Four 20 mm wide arms of a quadcopter, at 45°, 135°, 225° and 315° and starting 11 mm from the centre, are clamped under this plate. On each arm's centre line it takes an M3 tee nut with a 4.25 mm barrel at 22 mm from the centre, and an M4 bolt at 56.5 mm; these also locate the arm. Two speed controllers, 54 mm across the craft and 23 mm along it, hang under the plate with their middles 52 mm ahead of and behind the centre. Each is held by two cable ties of 3.6 × 1.2 mm, 26 mm apart, whose legs also stand 26 mm apart. A landing pushes one arm up with 40 N at 253 mm from the centre. Propellers sweep to within 94 mm of the centre along each arm. One is made a year, for dry outdoor use.

Birch plywood, 4 mm thick, is light, grips the tee nuts' prongs and can be routed in one setting. The outline is an octagon, 142 mm across flats, with a flat square across each arm. The outermost tie holes then keep 4.1 mm of wood outside them, and the edge stays 23 mm clear of the propellers' sweep.

Each arm is backed from 11 to 71 mm. In a landing, the moment of 40 × (253 − 71) = 7,280 N mm is held over that 60 mm. That takes about 121 N at the arm's root, and 121 + 40 = 161 N at this plate's edge, which the arm presses upward.

The holes do the locating: 4.2 mm, a light press on the tee-nut barrel, and 4.1 mm for the M4 bolts. Both have a 0.3 mm lead-in on top. The eight tie holes are 3.7 mm. A tie measures 3.8 mm over its corners, so its edges rub and it stays put while still open.

CAD program (CadQuery, mm):

```python
"""Hub plate."""

from math import cos, radians, sin
import cadquery as cq

ARM_ANGLES = (45, 135, 225, 315)
INNER_BOLT_R = 22
OUTER_BOLT_R = 56.5
M4_CLOSE = 4.1
CHAMFER = 0.3
PLATE_AF, PLY = 142, 4
TIE_HOLE, TIE_PITCH, TIE_SPAN = 3.7, 26, 26  # the edges of a tie rub in its holes
TEE_HOLE = 4.2
ESC_R = 52


def polar(r, angle):
    return r * cos(radians(angle)), r * sin(radians(angle))


INNER_BOLTS = [polar(INNER_BOLT_R, a) for a in ARM_ANGLES]
OUTER_BOLTS = [polar(OUTER_BOLT_R, a) for a in ARM_ANGLES]
TIE_HOLES = [(side * (ESC_R + u * TIE_SPAN / 2), v * TIE_PITCH / 2) for side in (1, -1) for u in (1, -1) for v in (1, -1)]

outline = [polar(PLATE_AF / 2 / cos(radians(22.5)), 22.5 + 45 * i) for i in range(8)]

result = (
    cq.Workplane("XY")
    .polyline(outline)
    .close()
    .extrude(PLY)
    .faces(">Z")
    .workplane(origin=(0, 0, PLY))
    .tag("top")
    .pushPoints(INNER_BOLTS)
    .cskHole(TEE_HOLE, TEE_HOLE + 2 * CHAMFER, 90)
    .workplaneFromTagged("top")
    .pushPoints(OUTER_BOLTS)
    .cskHole(M4_CLOSE, M4_CLOSE + 2 * CHAMFER, 90)
    .workplaneFromTagged("top")
    .pushPoints(TIE_HOLES)
    .hole(TIE_HOLE)
)
```
